A pipette controller, 185 g and 30,000 a year, needs a top cover that the lab can remove without tools to change the battery, and on which it is put down. From the top centre of the nose, x forward and z up, a flat deck lies at z 17, a 45 x 21.2 mm battery reaches z 20.2 about x -50, a lamp shines up at x -22, and a separate latch clip, 1.5 mm thick with its underside at z 17.6, has 2.3 mm holes at x -109.5, 13.6 mm apart. The cover slides 2.5 mm forward before it lifts; in front it completes the housing's 33.7 mm thread ring over a width of 10 mm, on an axis leaning 5°, carries 1.2 N of the nose's 12 N pull, and meets a 4.2 mm exhaust spout 14.6 mm ahead of that axis and 4.5 mm up it.

Since no tool is allowed, the nose does the locking. A 10 mm wide tongue carries the cover's share of the thread, so the cover can't slide until the nose is off. The tongue is 2.25 mm thick, and 1.55 mm remains under the groove.

The cover is PC, like the clip and the window that are welded to it, and injection moulded with a 1.7 mm wall. One slide from the front forms the thread, the 2 mm vent hole for the exhaust and a niche round the vent. Without the niche, the front above the tongue would be solid, 10 mm wide and 5.7 mm thick at the rim, over three times the wall, and would sink there. The niche is 6.6 mm wide and open at the rim. It leaves 2.25 mm of wall behind it, on which the spout presses, and 1.7 mm at each side.

Four pegs rest on the deck. The rear two swell to 2.5 mm where the clip's 2.3 mm holes are welded over them, and a 4.3 mm shoulder sets the clip's height. With hook and catch on the clip, the hollow has no undercut there and leaves a plain core.

The top has a flat about 80 x 20 mm to stand on and a 14 x 5 mm slot for a window over the lamp. The lower edge is rounded by 0.7 mm.

CAD program (CadQuery, mm):

```python
"""Cover, in the whole product's frame: the nose's top centre, the brief's datum, lies at x 56.5, z 127.5."""

import math
from itertools import pairwise
import cadquery as cq

TOP = 150.6  # it parks on this flat
HOOD = [(-71.6, 132.5, 80.2, 122.6, 17.1, 20.1, 3, 21), (-69.5, 142, 72, 139, 15.7, 17.5, 3, 18), (-68.8, 144.6, 69.8, 143.4, 15.2, 16.8, 3, 17.3),
        (-68.3, 146.7, 68, 146.6, 14.9, 16.3, 3, 16.8), (-65.3, 147.6, 65.5, 148, 13.5, 14.5, 3.5, 15), (-55, 149, 60.5, 150.1, 11.7, 11.7, 5, 12),
        (-31, 150.4, 55.5, 150.5, 10.6, 10.1, 6.7, 10.4), (-26, TOP, 54, TOP, 10.3, 9.8, 7, 10)]
WALL = 1.7
DRAFT = 0.6
SEAM = 0.25
MELT = 0.2  # interference of the shear joints, which melts as they are welded by ultrasound
TILT = 5
RIM, RIM_R = [(-75, 134.8), (-20, 132.5)], 0.7  # the cover's rounded lower edge sweeps through these to its knee
KNEE = 21.5  # behind the nose's axis
DECK_TOP = 144.5
HOOK_X = -53
CLIP_Z = 145.1
CLIP_T = 1.5
PEGS, PEG_D = [(x, s * 6.8) for x in (HOOK_X, 55) for s in (-1, 1)], 2.3  # the cover slides on these; the rear two carry the clip
VENT_D, VENT_Z = 2, 4.5  # above the collar
WINDOW, WINDOW_X = (14, 5), 34.5
THREAD_D, PITCH, THREAD_DEPTH, THREAD_TOP, THREAD_PLAY = 34, 2.5, 0.7, -1.4, 0.15
RING_R, RING_L, TONGUE = 14.6, 7.2, 10
NOSE = cq.Location((56.5, 0, 127.5), (0, 1, 0), -TILT)


def at(frame, x=0, y=0, z=0):
    return tuple(round(v, 3) for v in (frame * cq.Location((x, y, z))).toTuple()[0])


def on_side(frame, x=0, y=0, z=0):
    """A point as the side view has it."""
    return at(frame, x, y, z)[::2]


def thread(play, half_turns):
    """The nose's right-hand ridge; with play, the groove that it runs in, whose lower flank bears."""
    root, crest, tip = THREAD_D / 2 + 0.2, THREAD_D / 2 - THREAD_DEPTH - play, 0.15 - 0.75 * play
    half_turn = (
        cq.Workplane("XZ")
        .polyline([(root, -0.83 - play / 5), (root, 0.83 + 1.5 * play), (crest, tip + 1.5 * play), (crest, -tip - play / 5)])
        .close()
        .sweep(cq.Wire.makeHelix(PITCH, PITCH / 2, THREAD_D / 2), isFrenet=True)
        .val()
    )
    return [half_turn.moved(cq.Location((0, 0, THREAD_TOP - (k + 1) * PITCH / 2), (0, 0, 1), 180 * k)) for k in half_turns]


def section(bx, bz, fx, fz, back_half, front_half, back_depth, front_depth):
    back, front = cq.Vector(bx, 0, bz), cq.Vector(fx, 0, fz)
    ahead, arm = (front - back).normalized(), [(1, 1), (0.37, 0.94), (-0.285, 0.52)]
    arm += [(s, -y) for s, y in arm[::-1]]
    b = [back + ahead * (back_depth * s) + cq.Vector(0, back_half * y, 0) for s, y in arm]
    f = [front - ahead * (front_depth * s) - cq.Vector(0, front_half * y, 0) for s, y in arm]
    return cq.Wire.assembleEdges([cq.Edge.makeBezier(b), cq.Edge.makeLine(b[-1], f[0]), cq.Edge.makeBezier(f), cq.Edge.makeLine(f[-1], b[0])])


def inset(rows, depth):
    """The rows of the face that lies so deep under these."""
    out = []
    for a, row, b in zip([rows[0], *rows], rows, [*rows[1:], rows[-1]]):
        step = [v - u for u, v in zip(a, b)]
        back, front = cq.Vector(*step[0:2]).normalized(), cq.Vector(*step[2:4]).normalized()
        up = cq.Vector(row[1] - row[3], row[2] - row[0]).normalized()
        rises = up.dot(cq.Vector(*step[0:2])), up.dot(cq.Vector(*step[2:4]))
        moves = [-back.y, back.x, front.y, -front.x, *(r / math.hypot(r, s) for r, s in zip(rises, step[4:6])), back.dot(up), front.dot(up)]
        out.append([v - depth * m for v, m in zip(row, moves)])
    return out


def skin(rows, depth=0):
    """A smooth body; the rows are its control polygon, whose corners are cut."""
    while len(rows) < 40:
        rows = [rows[0], *[[u + (v - u) * t for u, v in zip(a, b)] for a, b in pairwise(rows) for t in (0.25, 0.75)][1:-1], rows[-1]]
    return cq.Workplane(obj=cq.Solid.makeLoft([section(*row) for row in inset(rows, depth)]))


def under_rim(lift):
    knee, front = on_side(NOSE, -KNEE), on_side(NOSE, 30)
    return (
        cq.Workplane("XZ", origin=(0, 0, lift))
        .moveTo(*RIM[0])
        .threePointArc(RIM[1], knee)
        .lineTo(*front)
        .lineTo(front[0], -5)
        .lineTo(RIM[0][0], -5)
        .close()
        .extrude(25, both=True)
    )


def pins(start, places, diameter):
    """Drafted pins from this height to the top."""
    return cq.Workplane("XY", origin=(0, 0, start)).pushPoints(places).circle(diameter / 2).extrude(TOP - start, taper=-DRAFT)


def groove():
    """It runs on for half a turn past the ridge's end, so that the collar seats."""
    return cq.Workplane("XY").newObject([part.moved(NOSE) for part in thread(THREAD_PLAY, range(6))])


def tongue(outer, low, high):
    """The cover's share of the threaded ring."""
    block = cq.Workplane("XY", origin=(RING_R + 3, 0, -RING_L)).rect(12, TONGUE).extrude(20, taper=-DRAFT)
    part = (
        cq.Workplane("XZ")
        .polyline([(-RING_R, low), (-outer, low), (-outer, high), (-RING_R, high)])
        .close()
        .revolve(360, (0, 0, 0), (0, 1, 0))
        .intersect(block)
    )
    return cq.Workplane(obj=part.val().moved(NOSE))


hollow = skin(HOOD, WALL)
for z, d, places in ((DECK_TOP - 0.05, PEG_D - 0.1, PEGS), (CLIP_Z + 0.3, PEG_D + MELT, PEGS[:2]), (CLIP_Z + CLIP_T, PEG_D + 2, PEGS[:2])):
    hollow = hollow.cut(pins(z, places, d))
hollow = hollow.cut(tongue(RING_R + 7, -RING_L, 12))

# A niche round the vent, without which the front would sink; the tongue's wall runs on behind it
niche = cq.Workplane("YZ", origin=(RING_R + 1, 0, 5)).rect(TONGUE - 2 * WALL, 12).extrude(6, taper=-DRAFT)
niche = cq.Workplane(obj=niche.val().moved(NOSE)).cut(tongue(THREAD_D / 2 - THREAD_PLAY, -RING_L, 12))

cover = skin(HOOD).cut(under_rim(SEAM))
underside = cover.faces("not %BSPLINE").faces("not >Z")
cover = underside.edges("%BSPLINE").fillet(RIM_R)
cover = cover.cut(hollow).cut(niche)
cover = cover.union(tongue(THREAD_D / 2 - THREAD_PLAY, -RING_L, 1).cut(groove()))

vent = cq.Workplane("YZ", origin=at(NOSE, RING_R, 0, VENT_Z)).circle(VENT_D / 2).extrude(6, both=True)
window = cq.Workplane("XY", origin=(WINDOW_X, 0, TOP + 1)).slot2D(*WINDOW).extrude(-5)

result = cover.cut(vent).cut(window)
```
